Inside a machine-held soldering iron, tip and heater float upward on a spring when they meet the work. This part joins the hot end to the grip and guides that float. Heights are in mm above the tip's point.

- Heater, 10 mm thick: its top is at 48 and must stop after rising 6.
- Guide bush on the heater's tube: 8.95 mm thick, from 69 to 80 at rest.
- Spring, 8.4 mm outside: from 80 up to a seat at 99. The 6.5 mm tube passes on through.
- Tip sleeve: its 14.8 mm flange ends at 50 and is drawn up against this part by a nut with an M16 x 1 thread from 51 to 62.
- Grip: aluminium, 19 mm outside, begins at 92 with an M14 x 1 inside thread.
- The heater runs at about 400 °C; the grip should stay cooler.
- Stop load 62 N. 1,200 a year.

Heat decides the material. Stainless 303 conducts about a tenth as well as aluminium, holds a thread when hot and turns cleanly.

The bore does the guiding in steps. It is 10.5 mm up to 54, where a shoulder stops the heater after 6 mm. Then it is 9 mm up to 90, which leaves the bush 0.05 mm of play through its whole rise. It narrows to 8.8 mm round the spring and to 7 mm at 99 for the spring's seat. The stop shoulder has about 15 mm² of contact and bears 62 N at some 4 MPa.

Outside, the M16 and M14 threads each run out in an undercut, so nut and grip screw home. A 19 mm flange between nut and grip matches the grip's diameter. A 3 mm wide vent is milled through one side between the two threads. The thinnest wall, at the lower end, is 1.75 mm.

The model, in CadQuery:

```python
"""Iron barrel."""

import cadquery as cq

GRIP_D = 19
BARREL_OUT = [(14, 50), (14.6, 50.3), (14.6, 52), (16, 52.7), (16, 60.5), (14.4, 60.5), (14.4, 62.5), (19, 62.5), (19, 65), (16, 66.5),
              (16, 92), (12.4, 92), (12.4, 94), (14, 94), (14, 101.3), (12.6, 102)]
HEATER_TOP, TIP_FLOAT, GUIDE_BORE, SPRING_SEATS = 48, 6, 9, (80, 99)
BARREL_IN = [(10.5, 50), (10.5, HEATER_TOP + TIP_FLOAT), (GUIDE_BORE, HEATER_TOP + TIP_FLOAT), (GUIDE_BORE, 90), (8.8, 90), (8.8, SPRING_SEATS[1]), (7, SPRING_SEATS[1]), (7, 102)]
VENT_W, VENT_Z = 3, (78, 87)


def turned(outside, inside):
    """A body of revolution about z, from outlines of (diameter, z)."""
    return (
        cq.Workplane("XZ")
        .polyline([(d / 2, z) for d, z in outside + inside[::-1]])
        .close()
        .revolve(360, (0, 0, 0), (0, 1, 0))
    )


vent = (
    cq.Workplane("YZ")
    .center(0, sum(VENT_Z) / 2)
    .slot2D(VENT_Z[1] - VENT_Z[0] + VENT_W, VENT_W, 90)
    .extrude(GRIP_D / 2)
)

barrel = turned(BARREL_OUT, BARREL_IN).cut(vent)

result = barrel
```
